Eight steel arms hang a hot oven chamber in a cooler front frame, and each arm's M4 screw needs a piece that ties it to the frame yet lets it slide as the chamber grows. From the arm's face outward lie 1 mm of mica and the 1.2 mm frame with about 0.08 mm of paint on each side. The slots through both let the screw travel 2 mm each way; six of them are 9.6 mm wide and two, which carry the chamber's weight, are 8.3 mm wide. Expect up to 65 N pulling the arm away from the frame and up to 150 N across a weight-bearing slot. The arm is hot, the frame about 60 °C. 2,400 are needed a year.

The screw must be tight while the joint stays loose, so it clamps a shouldered bush against the arm and the sheets slide under the shoulder. Mica, frame and paint add up to 2.36 mm. The bush is 2.5 mm long under its flange, which leaves 0.14 mm free.

Its 8 mm body has 0.15 mm a side in the two narrow slots, so those locate the chamber, and 0.8 mm in the others. At 150 N the round body meets the slot's straight edge on a line 1.2 mm long, so the frame's mild steel yields there and beds in. At some 600 MPa, three times its yield strength of about 200 MPa, the contact grows to 150 / (600 x 1.2) = 0.21 mm wide; on a 4 mm radius that is a dent of 0.21² / (8 x 4) = 0.0014 mm, which does no harm. The flange is 16 mm across and 1 mm thick; over a 9.6 mm slot it still laps 2.4 mm on the poorer side when the bush has moved right across. A 4.2 mm bore clears the M4 screw.

At 2,400 a year it is a plain bar job: stainless 303, which cuts freely and doesn't rust, turned, drilled and parted to length.

The model, in CadQuery:

```python
"""Collar bush. Its screw clamps it on the collar's arm. Origin: on the arm."""

import cadquery as cq

COLLAR_BUSH, COLLAR_BUSH_FLANGE = (8, 4.2, 2.5), (16, 1)  # 0.14 longer than mica and coated frame, which slide under its flange

d, bore, length = COLLAR_BUSH
bush = (
    cq.Workplane("XY")
    .circle(d / 2)
    .extrude(length)
    .faces(">Z")
    .workplane()
    .circle(COLLAR_BUSH_FLANGE[0] / 2)
    .extrude(COLLAR_BUSH_FLANGE[1])
    .faces(">Z")
    .workplane()
    .hole(bore)
)

result = bush
```
